Heights are from the top face of the bearing housing, in mm.
- The part turns a camera head on a robot and lets its wires through the middle. Continuous rotation at 60°/s.
- Two ball bearings, 15 x 24 x 5: one from 0 down to -5, one from -12 to -17. Their inner rings are 17.9 across outside. The spindle must hold both inner rings endwise.
- A gear, 7 thick with a 16 bore, sits with its underside at 7. A camera platform, 5 thick with a 16.5 hole, lies on it. Three M3 screws on a 30 circle come down through both.
- A slip ring's rotor, 7.8 across, enters from below. Its body starts at -24.
- Load: head of about 0.4 kg, 0.4 N·m peak.
- Dry, under a dome. 25 a year.

The load is small; what counts is that gear, platform and bearings share one axis. I turn the spindle from aluminium 6061-T6, which is light and holds M3 threads well enough here.

The journal is 15.005 mm, a light press in the bearings. Above the upper one, a 17.5 mm shoulder, 1 mm high, touches only the inner ring and lifts the head clear of the housing. Below the lower one, a 14.3 mm groove takes a circlip, so both rings are held.

The head is 40 mm across and 6 mm thick, with three holes for the M3 threads. A 15.95 mm pilot rises 10 mm above it: 7 mm centre the gear, and 3 mm enter the platform. An 8 mm bore takes the slip ring's rotor and its wires. The lower end stops at -20, 4 mm above the slip ring's body.

CAD program (FreeCAD, mm):

```python
"""Pan spindle. Here z = 0 is the underside of the head, 1 mm above the top face of the bearing housing."""

import math
import FreeCAD as App
import Part
from FreeCAD import Vector

PAN_HOUSING_H = 21
PAN_BEARING_Z = (4, 16)
SPINDLE_BORE = 8
HEAD_D, HEAD_H, HEAD_PCD, HEAD_PILOT = 40, 6, 30, 16
GEAR_H = 7
SPINDLE_D = 15.005


def polar(radius, angle):
    return radius * math.cos(math.radians(angle)), radius * math.sin(math.radians(angle))


def circle(diameter, count, first=0):
    return [polar(diameter / 2, first + 360 * k / count) for k in range(count)]


def broken(corners):
    """Corners (diameter, z, chamfer) of a turned contour as points (diameter, z)."""
    spots, points = [Vector(c[0] / 2, c[1], 0) for c in corners], []
    for k, corner in enumerate(corners):
        ways = [(spots[n % len(spots)] - spots[k]).normalize() * corner[2] for n in (k - 1, k + 1)] if corner[2:] else [Vector()]
        points += [(round(2 * (spots[k] + way).x, 3), round((spots[k] + way).y, 3)) for way in ways]
    return points


def turned(corners):
    """The half section of a round piece about z."""
    points = [Vector(d / 2, 0, z) for d, z in broken(corners)]
    return Part.Face(Part.makePolygon(points + points[:1]))


def groove(piece, inner, outer, z, width):
    """A turned groove in the piece, upwards from z."""
    ring = Part.makeCylinder(outer / 2, width, Vector(0, 0, z))
    return piece.cut(ring.cut(Part.makeCylinder(inner / 2, width, Vector(0, 0, z))))


def holes(piece, z, points, diameter, depth):
    """Holes that enter the piece at the level z."""
    for x, y in points:
        piece = piece.cut(Part.makeCylinder(diameter / 2, depth, Vector(x, y, z - depth)))
    return piece


HEAD_SCREWS = circle(HEAD_PCD, 3, 90)
SPINDLE_CLIP, SPINDLE_GROOVE = PAN_BEARING_Z[0] - PAN_HOUSING_H - 1, (14.3, 1.1)  # DIN 471 15
SPINDLE = [(SPINDLE_BORE, SPINDLE_CLIP - 3, 0.4), (SPINDLE_D, SPINDLE_CLIP - 3, 0.5), (SPINDLE_D, -1), (17.5, -1), (17.5, 0), (HEAD_D, 0, 0.5), (HEAD_D, HEAD_H, 0.5),
           (HEAD_PILOT - 0.05, HEAD_H), (HEAD_PILOT - 0.05, HEAD_H + GEAR_H + 3, 0.5), (SPINDLE_BORE, HEAD_H + GEAR_H + 3, 1)]

part = turned(SPINDLE).revolve(Vector(0, 0, 0), Vector(0, 0, 1), 360)
part = groove(part, SPINDLE_GROOVE[0], HEAD_D, SPINDLE_CLIP - SPINDLE_GROOVE[1], SPINDLE_GROOVE[1])
part = holes(part, HEAD_H, HEAD_SCREWS, 3, HEAD_H)

result = part
Part.show(result)
```
